On a spraying drone, each motor stands on a plate above its arm. Two of these parts, 24 mm to each side of the motor's axis, join plate and arm.

Datum: the arm's axis, level.
- Arm: round tube, 30 mm outside, 1 mm wall; the part is slid on from the end and must then grip.
- Motor plate: flat, 20 mm above the axis, with two M3 threads 18.5 mm to each side. The screws come from below.
- On some arms a bracket hangs on the same screws, its flat top 20 mm below the axis.
- A 3 x 10 mm spring pin, upright on the axis from above, must fix the part to the tube.
- Room along the tube: 8 mm to each side of the part's middle.
- Load per part: 40 N up from thrust, and 46 N sideways from 2.2 N m of motor torque.
- Outdoors, wet with farm chemicals.
- 2,400 a year.

The part must slide freely, then grip, and hold two flat faces 40 mm apart. A block of 6061-T6, milled, gives the bore and both faces accurately.

It is 44 x 40 x 8 mm. The bore is 30.1 mm, with 0.5 mm chamfers as a lead-in. A 1 mm slit on one side lets the screw there close the bore. Taking up the 0.1 mm of play uses about 0.3 mm of the slit, so it never shuts before the tube is held.

The two 3.4 mm screw holes run right through from bottom to top, so the same screws clamp the tube, hold the plate and carry any bracket below. They leave about 1.8 mm of metal on each side, toward the bore and toward the outside.

Grip alone could let the motor's axis lean after a knock. A 3 mm hole in the upper wall takes the spring pin, which passes 5 mm of clamp and then the tube's wall. The motor plate overlaps the pin, so it can't work out.

CAD program (CadQuery, mm):

```python
"""Arm clamp. It is slit on its +x side: the tube runs along z, the screws and the pin along y."""

import cadquery as cq

M3_CLEAR = 3.4
LEAD_IN = 0.5
HUB_GAP = 40
TUBE_D = 30
CLAMP_W, CLAMP_T, CLAMP_SPLIT, CLAMP_SCREWS, CLAMP_CORNER = 44, 8, 1, 37, 1
CLAMP_BORE = TUBE_D + 0.1  # slides along the tube until its screws close the slit
CLAMP_PIN = (3, 10, 0.6)  # diameter, length, wall: ISO 8752 spring pins through clamp and tube fix each rotor's radius and stand its axis upright

clamp = (
    cq.Workplane("XY")
    .box(CLAMP_W, HUB_GAP, CLAMP_T)
    .edges("|Z")
    .fillet(CLAMP_CORNER)
    .faces(">Z")
    .workplane(origin=(0, 0, 0))
    .hole(CLAMP_BORE)
    .edges(cq.selectors.RadiusNthSelector(-1))
    .chamfer(LEAD_IN)
)
slit = cq.Workplane("XY").box(CLAMP_W, CLAMP_SPLIT, CLAMP_T, centered=(False, True, True))
screws = (
    cq.Workplane("XZ")
    .rarray(CLAMP_SCREWS, 1, 2, 1)
    .circle(M3_CLEAR / 2)
    .extrude(HUB_GAP, both=True)
)
pin = cq.Workplane("XZ").circle(CLAMP_PIN[0] / 2).extrude(-HUB_GAP)

result = clamp.cut(slit).cut(screws).cut(pin)
```
